Closes a toy rover's gearbox. Datum: output axis at 0,0; seam at z 0, lid toward +z.

The case's rim follows these corners (x,y,radius): -6.6,-7.4,6; -0.8,-10.9,6; 5,-10.9,5; 10.5,-6,5; 16.4,9,4; 12.5,20,6; 3,31.4,6; -8,31.4,6; -17.5,27.5,5; -25.4,13.5,2.2; -25.4,9.2,2.2; -17.7,9.2,1.5.

Three 2 mm gear pins stand at -5.58,8.36; 3.13,13.39; -2.64,21.62, ending at z 7.8, 4.8, 1.8 (0.5 more at worst); their gears end at z 5.2, 2.2, -0.8. Each gear's large wheel is 16.05 mm over the tips and 2 mm thick, its upper face at z 2, -1, -4; the output gear's wheel is the same size. The output gear's face is at z 5, its 4 mm hub ends at z 9.2, and a 2 mm hexagon axle runs on through. It turns in the lid.

Two 2×8 tapping screws enter case pilots, 7.5 deep, at 11,4.5 and -16.8,12.6. The gearbox swings on a 2 mm pin at -23,11.5; the hull wall is at z 12.0. Tooth loads stay near 1 N. Dry; 50,000 yearly.

Everything in the lid points along z, so it is a plain open-and-shut ABS moulding parted at the seam. Loads are tiny, so the walls are 1.2 mm; the room inside is 8 mm deep.

Three bosses come down to 0.15 mm above the gears and keep them in place. Their blind holes go 0.5 mm past the nominal pin ends, so the longest pin still lets the lid shut.

The output hub runs in a 4.1 mm bore, whose boss stops 0.4 mm short of the gear's face. A small dome outside gives the hub's end 0.8 mm of room, with a 2.7 mm hole for the axle.

The screw heads sit deep in wells, on a floor only 1.5 mm above the seam. That puts 6.5 mm of an 8 mm screw into the case and leaves 1 mm of pilot spare. At the swing pin a sleeve reaches out to 0.4 mm from the hull wall and so guides the gearbox sideways.

CAD program (CadQuery, mm):

```python
"""Gear lid."""

import math
import cadquery as cq

THIN = 1.2
DRAFT = 1
LEAD_IN = 0.3
SCREW_CLEAR = 2.3
SCREW_WELL = 4.3
WHEEL_R = 15
SHANK_D = 4
END_PLAY = 0.15
AXLE_HOLE = 2.7
HALF = 21.5
RIM = 51
MODULE = 0.5
WHEEL_TEETH = 31
SHIFT = 0.45
CENTRES = 10.05
GEAR_W = 2
PINION_W = 3.2
GEAR_STEP = 3
WHEEL_TIP_R = MODULE * (WHEEL_TEETH / 2 + 1 - SHIFT)
MESH_ANGLES = [123.7, 30, 125, 180]  # from each shaft to the next, toward the motor
SHAFTS = [(0, 0)]
for mesh in MESH_ANGLES:
    SHAFTS.append((SHAFTS[-1][0] + CENTRES * math.cos(math.radians(mesh)), SHAFTS[-1][1] + CENTRES * math.sin(math.radians(mesh))))
GEAR_LEVELS = [GEAR_STEP * (1 - k) for k in range(4)]  # each large wheel's face, from the seam
GEAR_PIN_D = 2
GEAR_PIN_LENGTH = 10
GEAR_PIN_SEAT = 2.2
GEAR_PIN_SPARE = 0.5  # the blind holes take the longest ISO 2338 pin with the lid shut
WHEEL_WAY = 2 * WHEEL_TIP_R + 0.55  # the pins' bosses keep out of this circle round each large wheel
SEAM, CASE_ROOM, CASE_DEPTH = 8, 8, 9.2
CASE_OUTLINE = [(-6.6, -7.4, 6), (-0.8, -10.9, 6), (5, -10.9, 5), (10.5, -6, 5), (16.4, 9, 4), (12.5, 20, 6), (3, 31.4, 6), (-8, 31.4, 6), (-17.5, 27.5, 5),
                (-25.4, 13.5, 2.2), (-25.4, 9.2, 2.2), (-17.7, 9.2, 1.5)]
CASE_SCREWS, LID_FLANGE = [(11, 4.5), (-16.8, 12.6)], 1.5
JOURNAL_PLAY = 0.1
GEAR_FLOAT = 0.4
HINGE = (-23, 26.5)
HINGE_D = 2
HINGE_BOSS = 4.2
HINGE_WAY = 2.6
CASE_HINGE = (HINGE[0], HINGE[1] - WHEEL_R)


def polar(r, angle, at=(0, 0)):
    return at[0] + r * math.cos(math.radians(angle)), at[1] + r * math.sin(math.radians(angle))


def outline(corners):
    """A polygon; a corner's third number is its own radius."""
    face = cq.Face.makeFromWires(cq.Wire.makePolygon([cq.Vector(x, y, 0) for x, y, _ in corners], close=True))
    for x, y, radius in corners:
        corner = min(face.Vertices(), key=lambda v: math.hypot(v.X - x, v.Y - y))
        face = face.fillet2D(radius, [corner])
    return cq.Workplane("XY").add(face.outerWire()).toPending()


def turned(z, profile, places=((0, 0),)):
    """A profile of (radius, height) revolved about the vertical at each place."""
    shape = cq.Workplane("XZ").polyline(profile).close().revolve(360, (0, 0), (0, 1)).val()
    return cq.Workplane("XY", origin=(0, 0, z)).pushPoints(list(places)).eachpoint(lambda loc: shape.moved(loc), True)


def discs(z, d, height, places=((0, 0),), taper=0):
    """Discs drawn out from z (downward if negative), narrowing by the taper."""
    far = d / 2 - abs(height) * math.tan(math.radians(taper))
    return turned(z, [(0, 0), (d / 2, 0), (far, height), (0, height)], places)


def bores(z, places, depth, d, lead_in=LEAD_IN):
    lead = math.copysign(lead_in, depth)
    return turned(z, [(0, 0), (d / 2 + lead_in, 0), (d / 2, lead), (d / 2, depth), (0, depth)], places)


CHASSIS_DRAFT = 0.6


def case_room():
    room = outline(CASE_OUTLINE).offset2D(-THIN, "intersection").extrude(CASE_ROOM, taper=DRAFT).faces(">Z").edges().fillet(0.5)
    return room.union(discs(0, HINGE_WAY, CASE_ROOM, [CASE_HINGE], DRAFT))  # keeps the walls clear of the hinge pin


def case_shell():
    shell = outline(CASE_OUTLINE).extrude(CASE_DEPTH, taper=DRAFT).faces(">Z").edges().fillet(0.8)
    return shell.cut(case_room())


def pin_boss(at, face):
    """Carries a gear pin and keeps its gear in place."""
    return turned(0, [(0, face), (2, face), (2 + (CASE_ROOM - face) / 60, CASE_ROOM), (0, CASE_ROOM)], [at])


sleeve = HALF - THIN - (RIM - HINGE[1]) * math.tan(math.radians(CHASSIS_DRAFT)) - GEAR_FLOAT - SEAM
thrust = GEAR_LEVELS[0] + GEAR_W + GEAR_FLOAT

lid = case_shell()
for k in (1, 2, 3):  # each boss is relieved for the wheel that passes it
    face = GEAR_LEVELS[k] + GEAR_W + PINION_W + END_PLAY
    lid = lid.union(pin_boss(SHAFTS[k], face).cut(discs(face, WHEEL_WAY, CASE_ROOM - face, [SHAFTS[k - 1]], 0.5)))
    lid = lid.cut(bores(face, [SHAFTS[k]], GEAR_LEVELS[k] - GEAR_PIN_SEAT + GEAR_PIN_LENGTH + GEAR_PIN_SPARE - face, GEAR_PIN_D + 0.04, 0.2))

lid = lid.union(turned(0, [(0, 0), (3.1, 0), (3.25, CASE_ROOM), (0, CASE_ROOM)], CASE_SCREWS))
lid = lid.cut(discs(CASE_DEPTH, SCREW_WELL + 0.1, LID_FLANGE - CASE_DEPTH, CASE_SCREWS, DRAFT))
lid = lid.cut(discs(0, SCREW_CLEAR, LID_FLANGE, CASE_SCREWS))

lid = lid.union(discs(CASE_ROOM, HINGE_BOSS, sleeve - CASE_ROOM, [CASE_HINGE], DRAFT))  # reaches toward the hull wall
lid = lid.cut(bores(sleeve, [CASE_HINGE], CASE_ROOM - 1 - sleeve, HINGE_D + JOURNAL_PLAY))

lid = lid.union(turned(CASE_DEPTH, [(0, 0), (4.6, 0), (4.3, 2), (0, 2)]).faces(">Z").edges().fillet(1.2))
a, b = polar(4, 140), polar(12, 129)
lid = lid.union(
    cq.Workplane("XY", origin=((a[0] + b[0]) / 2, (a[1] + b[1]) / 2, CASE_DEPTH))
    .slot2D(math.dist(a, b) + 1.4, 1.4, math.degrees(math.atan2(b[1] - a[1], b[0] - a[0])))
    .extrude(1.2, taper=5)
)

lid = lid.union(discs(CASE_ROOM, SHANK_D + 2 * THIN, thrust - CASE_ROOM, taper=DRAFT))  # the output gear's bearing in the lid
lid = lid.cut(bores(thrust, [(0, 0)], CASE_DEPTH + 2 * GEAR_FLOAT - thrust, SHANK_D + JOURNAL_PLAY))
lid = lid.cut(discs(CASE_DEPTH, AXLE_HOLE, 2))

result = lid
```
